Fitters reach a robot's supply connections through a 226 mm round opening under its base, which must then be shut against air at up to 0.03 MPa. Round the opening is a recess 268 mm wide and 11 mm deep, with eight M5 threads on a 248 mm circle and a gasket that squeezes to 1 mm. Nothing may stand below the recess, since the arm is sometimes set down on a flat floor. On its pedestal, the closure is brought in through a 280 × 170 mm hole in the side and lifted through a 276 mm round opening in the top. The need is 400 a year.

A flat disc is enough: S235 sheet, cut by laser and zinc plated, with no tooling.

Its 266 mm diameter leaves 1 mm all round in the recess and passes flat through the 280 mm hole. It covers the gasket's whole face, 20 mm wide, and leaves 9 mm from each screw's centre to the edge.

The recess limits the thickness. Gasket 1 mm, plate 4 mm and M5 heads 5 mm add up to 10 mm of the 11 available.

Four millimetres is also stiff enough. Taken as simply held at the screw circle, the disc sees 1.24 × 0.03 × 124² / 4² = 36 MPa and bulges by about 0.4 mm in the middle. The air pushes with about 1.2 kN over the opening, which is 150 N on each of the eight screws.

The model, in CadQuery:

```python
"""Bottom cover."""

import cadquery as cq

CLEAR = {3: 3.4, 4: 4.5, 5: 5.5, 6: 6.6, 8: 9, 10: 11, 12: 13.5, 16: 18}
PLATE_T = 4
BOTTOM_D = 266
BOTTOM_CIRCLE = 248


def ring(sheet, diameter, count):
    """A bolt circle that straddles the x axis."""
    return sheet.polarArray(diameter / 2, 180 / count, 360, count)


result = (
    ring(cq.Workplane("XY").circle(BOTTOM_D / 2), BOTTOM_CIRCLE, 8)
    .circle(CLEAR[5] / 2)
    .extrude(PLATE_T)
)
```
